- A dry battery pod hangs under a submersible: a steel tube 530 outside, wall 8, 2,525 long, in 2.5 MPa of sea pressure. These parts keep it round, and pass the boat's weight to its skids.
- Six stations on each of two pods, 320 apart, with two parts to a station: 24 a year. A seventh station, 320 ahead of them, has halves of the same section with ears for the bow guard; they are parts of their own.
- Datum: the tube's axis. A skid bar, 100 wide, runs along underneath with its upper face at z = -287.
- The tube comes from the mill, so its size and roundness vary.
- Set down hard, the boat may put 20 kN on one station.
- Sea water, with paint and anodes.

Unstiffened, this tube would buckle at about 3.2 MPa by the usual short-tube formula, too close to 2.5. With a stiffener every 320 that rises about eightfold.

Each piece is half a ring, cut from 15 mm S355 plate. Halves can be clamped down on a tube that isn't quite round, and then welded to it and to each other. Ends only 0.1 apart would meet before they grip a tube under size: on one of 529 they would be about 1.8 too long at each joint. So they stand 4 apart, which leaves 3.7 open on a tube of 530 and 2.1 on one of 529. On a smaller tube they are ground back until 2 is open, and bevelled again; on a larger one, where each millimetre opens the joint by 1.6, they are first built up with weld to 4. Both faces are bevelled at 30 degrees to a nose of 2, for a weld through the full 15; its root is ground out before the second side is welded, and under the foot it is ground flush for the skid bar. The same gap and bevels are asked of the designer of the eared halves. The ring stands 20 proud, out to radius 285. With the strip of tube that works with it, it has about 51,000 mm⁴, where the pressure asks 23,000.

At the bottom, each half carries half of a flat foot, 100 wide in all, at z = -286.9, so the skid bar lies on a flat and not on a curve. There, 20 kN on 15 × 100 is only 13 MPa of bearing. Bending asks far more of the ring: where the tube leads the load off in shear, the moment beside the foot is about 0.15 × 20 kN × 266 mm = 0.8 kN m, which makes 300 MPa at the ring's rim. S355 yields at 355, so it holds, but not by much.

The part in CadQuery (millimetres):

```python
"""Pod ring. One half, clamped on the tube and welded. Its foot carries the skid. The tube's axis is Z here, and Y points up: it is the z of the brief. Only with a guard given is there an ear for a tube of the bow guard; this half has none."""

import math
import cadquery as cq

WELD_GAP = 0.1
POD_Z = 315
POD_R = 265
POD_RING_R = 285
POD_RING_T = 15
SKID_W = 100
SKID_BAR_T = 8
SKID_T = 20
JOINT_GAP, JOINT_NOSE, JOINT_BEVEL = 4, 2, 30  # between the halves' ends: room for a tube under size, and for a weld from both faces

foot = SKID_T + SKID_BAR_T + WELD_GAP - POD_Z
ring = (
    cq.Workplane("XY")
    .circle(POD_RING_R)
    .extrude(POD_RING_T / 2, both=True)
    .union(cq.Workplane("XY").center(0, foot / 2).box(SKID_W, -foot, POD_RING_T))
    .cut(cq.Workplane("XY").circle(POD_R + WELD_GAP).extrude(POD_RING_T, both=True))
)

# takes away the half toward -X and cuts both ends back to their noses, with a bevel on each face
reach = JOINT_GAP / 2 + (POD_RING_T - JOINT_NOSE / 2) * math.tan(math.radians(JOINT_BEVEL))
joint = (
    cq.Workplane("XZ")
    .polyline([
        (-2 * POD_RING_R, -POD_RING_T),
        (reach, -POD_RING_T),
        (JOINT_GAP / 2, -JOINT_NOSE / 2),
        (JOINT_GAP / 2, JOINT_NOSE / 2),
        (reach, POD_RING_T),
        (-2 * POD_RING_R, POD_RING_T),
    ])
    .close()
    .extrude(2 * POD_RING_R, both=True)
)

result = ring.cut(joint)
```
